The face half of a toy robot's head, 100,000 a year, must carry its eyes and electronics and survive a child's 90 N pull on the head. From the ear axis (x sideways, y up, z forward of the parting plane), it meets the rear half at four 2 mm screws at (±13.8, 15) and (±15.5, −13.3), and the two halves hold a neck hexagon 8.4 mm across flats under an 11.4 mm flange at y −19.8, and ear-cap tabs 5 × 1.3 mm at y ±7.5. It also takes a visor frame 37 × 21 mm with 1.2 mm pegs at (±9, 11) and (±9.5, −5.9) over a lens 1 mm thick at its rim, a circuit board with its front at z 10, which a button in the rear half pushes forward, a 1 mm baffle plate ending at z 12.5, two 2 mm screws for both at (±7, −12), and a 15 × 10 mm touch foil under the crown.

A visible, detailed shell with many seats suits ABS, moulded in white with a 1.5 mm wall. The floor round the neck is 3 mm thick. Under a 90 N pull the flange bears on about 38 mm² of both halves, which is 2.4 MPa.

Thick bosses behind a white face leave sink marks, so the screw bosses are only 3.6 mm across and are cored right down to the wall, with 1.6 mm pilots and 0.9 mm webs. Their tips stand 0.8 mm past the parting and locate the rear half.

The visor recess is 1.9 mm deep with a 1.2 mm ledge behind it, so the frame traps the lens without glue. The board's bosses stop at z 12.5, against the baffle. Two ribs at (±14.8, −6) support the board's edges at z 10. Under the crown a flat land, sloping by 8 degrees, and a rib at each side carry the foil.

The part in build123d (millimetres):

```python
"""Helmet front."""

import math
from functools import cache
from itertools import accumulate
from build123d import *

DRAFT, SLIGHT, LEAST = 1.5, 0.7, 0.5  # on most walls, on deep ones, and on bosses behind faces that show
FAR = 30  # past the outside of any half shell
RELIEF, BEVEL = 0.3, 0.35  # height of plates and depth of recesses, and the width of their sloping edges
GAP = 0.1  # round a fitted plate
PLAY = 0.2  # running clearance between mouldings
EAR_Z = 92.5
NECK_Z = 68.8
SCREW_PILOT = 1.6
SPIGOT = 0.8  # each front boss enters the rear tube
SHOW_WALL = 0.9  # of the screw bosses' webs and the foil's ribs behind the white face, which would else sink
HELMET = ((4, -22.8), (10.8, -22), (16.3, -19.8), (20.1, -16.4), (22.2, -11.6), (23.7, -5), (24.1, 1), (23.3, 7), (21.4, 12.6), (16.9, 18.9), (11.1, 22.4), (2, 24.3))  # radius, height
HELMET_FLAT = 21.7
HELMET_WALL = 1.5
CREST = ((0, 26), (17, 26), (17, 21), (13.5, 20.4), (10.6, 20.4), (8, 20.1), (4, 19), (0, 18.9))
GROOVE_Y, GROOVE_R, GROOVE_W, GROOVE_FLANK = 22.7, 45, 4, 40  # floor, its radius front to back, its width
BROW_DIMPLE = ((10.4, 18.4), (12.4, 18.8), (15.2, 16.2), (14, 15.6))
CHEEK = ((22.4, -0.4), (20.4, -3), (16.8, -6.9), (13.2, -9.7), (8.1, -11.8), (11.2, -19.4), (12.6, -23), (26, -23), (26, -0.4))
CHEEK_SET_BACK = 0.6  # its floor is the helmet set back by this, so it runs out toward the seam
SMILE, SMILE_DEEP = ((0, -14.3), (3.4, -13.9), (6.2, -12.9), (7, -14.2), (3.8, -15.8), (0, -16.3)), 0.5
LAND_Y, LAND_SLOPE, LAND_W, LAND_RIB_X = 21.3, 8, 5.6, 6.4  # the wall under the groove is flat inside; with a rib at each side it carries the touch foil
HELMET_SCREWS = ((13.8, 15), (-13.8, 15), (15.5, -13.3), (-15.5, -13.3))
WEB, HELMET_BOSS = 1, 3.6  # a rib; the front bosses, which are cored down to the wall
VISOR = ((0, 13.7, 75), (15.3, 11.1, 1.2), (18.7, 6.5, 0.8), (14.9, -4.7, 1.2), (4.3, -8.8, 0.8), (0, -6.4, 0.5))
VISOR_WINDOW = ((0, 8.6), (13, 8, 1), (15, 5.6, 1), (12, -2.2, 1), (0, -2.2))  # through the shell
LENS_BACK = -1.9
LEDGE_BACK = -3.1
FRAME_PEGS = ((9, 11, 14.8), (-9, 11, 14.8), (9.5, -5.9, 16.8), (-9.5, -5.9, 16.8))  # x, y, height of the staking pad
PEG_D = 1.2
PEG_PAD = 3.4
EAR_TAB_Y = 7.5
EAR_TAB_W = 5
EAR_TAB_T = 1.3
BOARD_Z = 10
BOARD_SCREWS, BOARD_REST = ((7, -12), (-7, -12)), (14.8, -6)
BAFFLE_T = 1
BAFFLE_OFF = 1.5
NECK_H = 0.9
NECK_HEX = 8.4
NECK_HEX_L = 3
NECK_FLANGE = 11.4
NECK_FLANGE_T = 2
NECK_BORE = 5


def tan(degrees):
    return math.tan(math.radians(degrees))


def polar(length, degrees, start=(0, 0)):
    return start[0] + length * math.cos(math.radians(degrees)), start[1] + length * math.sin(math.radians(degrees))


def flipped(points):
    return tuple((-p[0], *p[1:]) for p in points)


def whole(half):
    """A symmetric outline from its right half."""
    return [p for p in (*half, *flipped([p for p in half[::-1] if p[0]])) if p[0] or len(p) > 2 or p[1] not in (half[1][1], half[-2][1])]


def outline(points, grow=0.0):
    """A face through points (x, y) or (x, y, corner radius), grown all round."""
    corners = [Vector(p[:2]) for p in points]
    runs = list(zip(corners[-1:] + corners, corners, corners[1:] + corners[:1]))
    sense = math.copysign(1, sum(a.cross(b).Z for a, b, _ in runs))
    moved, radii = [], []
    for (a, b, c), p in zip(runs, points):
        n, m = (way.normalized().rotate(Axis.Z, -90 * sense) for way in (b - a, c - b))
        moved.append(b + (n + m) * (grow / (1 + n.dot(m))))
        radii.append(p[2] + grow * math.copysign(1, n.cross(m).Z * sense) if len(p) > 2 else 0)
    face = Face(Wire.make_polygon(moved if sense > 0 else moved[::-1]))
    for corner, radius in zip(moved, radii):
        if radius > 0.05:
            face = face.fillet_2d(radius, [face.vertices().sort_by_distance(corner)[0]])
    return face


def prism(face, z0=0.0, z1=FAR):
    return Solid.extrude(Pos(Z=z0) * face, (0, 0, z1 - z0))


def flared(points, grow=0.0, z0=0.0, draft=SLIGHT):
    """An outline, grown all round at z0, that widens upward by its draft."""
    return Solid.make_loft([Pos(Z=z) * outline(points, grow + (z - z0) * tan(draft)).outer_wire() for z in (z0, FAR)], ruled=True)


def turned(profile, at=Plane.XY):
    """A round solid about the z of a plane, from its profile (radius, height)."""
    ends = [(0, p[1]) for p in (profile[-1], profile[0]) if p[0]]
    return at.location * Solid.revolve(Face(Wire.make_polygon([(r, 0, h) for r, h in (*profile, *ends)])), 360, Axis.Z)


def recesses(level, *tools):
    """Tools for square-edged recesses: what stands above the surface of a body."""
    return [s for tool in tools for s in (tool - level).solids()]


def relief(ground, level, step, *outlines):
    """Plates that rise by step from the body ground to the body level, or with a negative step the tools for recesses.

    Their edges are bevelled, and run smoothly through any point at which the outline turns by less than 30 degrees.
    """
    tools = []
    for points in outlines:
        corners = [Vector(p) for p in points]
        sense = math.copysign(1, sum(a.cross(b).Z for a, b in zip(corners, corners[1:] + corners[:1])))
        path = [p for a, b in zip(corners, corners[1:] + corners[:1]) for p in (a, (a + b) / 2)]
        rings, sharp = ([], [], [], []), []
        for k, (a, b, c) in enumerate(zip(path[-1:] + path, path, path[1:] + path[:1])):
            n, m = (way.normalized().rotate(Axis.Z, -90 * sense) for way in (b - a, c - b))
            out = (n + m) * (math.copysign(BEVEL, step) / (1 + n.dot(m)))
            hits = ground.find_intersection_points(Axis((b.X, b.Y, FAR), (0, 0, -1)))
            spot, normal = hits[0] if hits else (b, Vector(0, 0, 1))
            rise = (abs(step) + out.dot(normal)) / max(normal.Z, 0.35)
            z, rise = spot.Z + step / 2 / max(normal.Z, 0.35), max(rise, 0.2)
            for ring, shift, height in zip(rings, (out, out, -out, -out), (-3, z - rise, z + rise, FAR)):
                ring.append(b + shift + Vector(0, 0, height))
            if n.get_angle(m) > 30:
                sharp.append(k)
        sharp = sharp or [0, len(path) // 2]
        runs = list(zip(sharp, sharp[1:] + [sharp[0] + len(path)]))
        steps = [0, *accumulate((b - a).length for a, b in zip(path * 2, (path * 2)[1:]))]
        wires = [Wire([Edge.make_spline((ring * 2)[i:j + 1], parameters=steps[i:j + 1]) for i, j in runs]) for ring in rings]
        tool = Solid.make_loft(wires, ruled=True)
        tools += (tool & level if step > 0 else tool - level).solids()
    return tools


class Post(BasePartObject):
    """A boss, pin or hole along z: d across at z0, and widening by its draft toward z1."""

    def __init__(self, d, z0, z1=FAR, draft=DRAFT, mode=Mode.ADD):
        super().__init__(turned(((d / 2, z0), (d / 2 + abs(z1 - z0) * tan(draft), z1))), mode=mode)


class Tube(BasePartObject):
    """A boss that is cored down to the wall it stands on: d and bore across at z0, each with its draft."""

    def __init__(self, d, bore, z0, draft=LEAST, mode=Mode.ADD):
        more = (FAR - z0) * tan(draft)
        wall = Plane.XZ * outline(((bore / 2, z0), (d / 2, z0), (d / 2 + more, FAR), (bore / 2 - more, FAR)))
        super().__init__(Solid.revolve(wall, 360, Axis.Z), mode=mode)


class Rib(BasePartObject):
    """A rib or block from a to b, with its tip at z0 and draft on all four sides."""

    def __init__(self, a, b, width, z0=0.0, z1=FAR, draft=DRAFT, mode=Mode.ADD):
        way, high = Vector(b) - Vector(a), z1 - z0
        more = high * tan(draft)
        frame = Plane(Vector(*a, z0), x_dir=way, z_dir=(0, 0, 1))
        rings = [Wire.make_polygon([(-g, -width / 2 - g, h), (way.length + g, -width / 2 - g, h), (way.length + g, width / 2 + g, h), (-g, width / 2 + g, h)]) for g, h in ((0, 0), (more, high))]
        faces = [Face(w) for w in rings] + [Face(Wire.make_polygon([p @ 0, p @ 1, q @ 1, q @ 0])) for p, q in zip(rings[0].edges(), rings[1].edges())]
        super().__init__(frame.location * Solid(Shell(faces)).fix(), mode=mode)


def shell(skin, hollow, *pins):
    """A half shell: its skin, less what the core forms, with the pins that stand beyond the parting."""
    with BuildPart() as half:
        add(skin)
        add(hollow, mode=Mode.SUBTRACT)
        if pins:
            add(pins)
    return half.part


def spigots(places, boss, pilot):
    """The tips of the front bosses, which enter the rear tubes and locate the two halves."""
    r, pilot = boss / 2, pilot / 2
    ring = Face(Wire.make_polygon([(x, 0, z) for x, z in ((pilot, 0), (r, 0), (r, 0.3 - SPIGOT), (r - 0.3, -SPIGOT), (pilot + 0.2, -SPIGOT), (pilot, 0.3 - SPIGOT))]))
    return [Pos(*at) * Solid.revolve(ring, 360, Axis.Z) for at in places]


@cache
def helmet(grow=0.0, flats=True):
    """Half of the helmet's plain body, with a flat for each ear."""
    curve = Edge.make_spline(list(map(Vector, HELMET)))
    points = [Vector(p) + curve.tangent_at(Vector(p)).rotate(Axis.Z, -90) * grow for p in HELMET]
    ends = [points[-1], Vector(0, points[-1].Y), Vector(0, points[0].Y), points[0]]
    flat = HELMET_FLAT + min(grow, 0)
    with BuildPart() as body:
        revolve(Face(Wire([Edge.make_spline(points), *Wire.make_polygon(ends, close=False).edges()])), Axis((0, 0, 0), (0, -1, 0)), 180)
        if flats:
            Rib((-flat, 0), (flat, 0), 2 * FAR, draft=-SLIGHT, mode=Mode.INTERSECT)
    return body.part


@cache
def helmet_dome():
    """What both shells share outside: the body, the crest and the groove along the crown."""
    with BuildPart() as dome:
        add(helmet())
        add(relief(helmet(), helmet(RELIEF), RELIEF, whole(CREST)))
        flank = 4 * tan(GROOVE_FLANK)
        groove = outline(whole(((GROOVE_W / 2 + flank, GROOVE_Y + 4), (GROOVE_W / 2, GROOVE_Y, 1.5))))
        axis = Axis((0, GROOVE_Y - GROOVE_R, 0), (1, 0, 0))
        revolve(groove.rotate(axis, -5), axis, 35, mode=Mode.SUBTRACT)
    return dome.part


def neck_hex(grow=0.0):
    """The hexagon by which the helmet holds the neck post, with two corners on the parting."""
    corner = (NECK_HEX + 2 * grow) / math.sqrt(3)
    return outline([polar(corner, 60 * k) for k in range(6)])


@cache
def helmet_room():
    """What both shells share inside: the room, the land under the crown, the floor round the neck, the seats of neck and ears."""
    neck = Plane((0, NECK_Z - EAR_Z, 0), x_dir=(1, 0, 0), z_dir=(0, 1, 0))
    with BuildPart() as room:
        add(helmet(-HELMET_WALL))
        keel = outline(whole(((LAND_W / 2 + 4 * tan(GROOVE_FLANK), 4), (LAND_W / 2, 0))))
        extrude(Pos(0, LAND_Y) * Rot(X=LAND_SLOPE) * keel.moved(Location((0, 0, -1))), FAR, dir=Vector(0, -tan(LAND_SLOPE), 1), mode=Mode.SUBTRACT)
        split(bisect_by=Plane((0, neck.origin.Y + NECK_H + NECK_HEX_L - GAP / 2, 0), z_dir=(0, 1, -tan(DRAFT))))
        add(neck.location * prism(neck_hex(GAP), 0, NECK_H + NECK_HEX_L + 0.5))
        add(turned(neck_flange(NECK_H + NECK_HEX_L, 1, GAP), neck))
        for y in (EAR_TAB_Y, -EAR_TAB_Y):  # notches for the tabs of the ear caps
            Rib((-FAR, y), (FAR, y), EAR_TAB_T + 2 * GAP, 0, EAR_TAB_W / 2 + GAP, draft=0)
    return room.part


@cache
def helmet_front_skin():
    with BuildPart() as skin:
        add(helmet_dome())
        add(relief(helmet(flats=False), Pos(Z=-CHEEK_SET_BACK) * helmet(GAP, flats=False), -RELIEF, CHEEK, flipped(CHEEK)), mode=Mode.SUBTRACT)
        add(relief(helmet(), helmet(-RELIEF), -RELIEF, BROW_DIMPLE, flipped(BROW_DIMPLE)), mode=Mode.SUBTRACT)
        add(relief(helmet(), helmet(-SMILE_DEEP), -SMILE_DEEP, whole(SMILE)), mode=Mode.SUBTRACT)
        add(recesses(helmet(LENS_BACK), flared(whole(VISOR), GAP, BOARD_Z)), mode=Mode.SUBTRACT)
    return skin.part


def boss_webs(places, reach=7):
    """Lines from the wall of each boss straight out to the wall of the shell."""
    return [[polar(r, math.degrees(math.atan2(at[1], at[0])), at) for r in (HELMET_BOSS / 2 - 0.3, reach)] for at in places]


@cache
def helmet_front_hollow():
    boss_z = BOARD_Z + BAFFLE_OFF + BAFFLE_T
    with BuildPart() as hollow:
        add(helmet_room())
        add(recesses(helmet(LEDGE_BACK), flared(whole(VISOR), 1.3, BOARD_Z)), mode=Mode.SUBTRACT)  # ledge for the lens
        for x, y, z in FRAME_PEGS:
            with Locations((x, y)):
                Post(PEG_PAD, z, mode=Mode.SUBTRACT)
                Post(PEG_D + PLAY, z, draft=0)
        add(flared(whole(VISOR_WINDOW), 0, BOARD_Z, -SLIGHT))
        for a, b in boss_webs(HELMET_SCREWS):
            Rib(a, b, SHOW_WALL, SPIGOT, draft=LEAST, mode=Mode.SUBTRACT)
        with Locations(*HELMET_SCREWS):
            Tube(HELMET_BOSS, SCREW_PILOT, 0, mode=Mode.SUBTRACT)
        for x in (LAND_RIB_X, -LAND_RIB_X):  # ribs under the edges of the touch foil
            extrude(Plane.ZY.offset(-x) * outline(((0, LAND_Y), (FAR, LAND_Y - FAR * tan(LAND_SLOPE)), (FAR, FAR), (0, FAR))), SHOW_WALL / 2, both=True, mode=Mode.SUBTRACT)
        for x, y in (BOARD_REST, *flipped([BOARD_REST])):  # the board rests on these when the button is pushed
            Rib((x, y), (math.copysign(FAR, x), y), WEB, BOARD_Z, draft=SLIGHT, mode=Mode.SUBTRACT)
        with Locations(*BOARD_SCREWS):
            Tube(HELMET_BOSS, SCREW_PILOT, boss_z, mode=Mode.SUBTRACT)
    return hollow.part


def neck_flange(z, way, grow=0.0, thick=NECK_FLANGE_T):
    """The profile of a flange of the neck post that starts at z; its faces slope, for draft."""
    r = NECK_FLANGE / 2 + grow
    return (NECK_BORE / 2, z - way * (0.1 + grow)), (r, z - way * grow), (r, z + way * (thick + grow)), (NECK_BORE / 2, z + way * (thick + 0.1 + grow))


result = shell(helmet_front_skin(), helmet_front_hollow(), *spigots(HELMET_SCREWS, HELMET_BOSS, SCREW_PILOT))
```
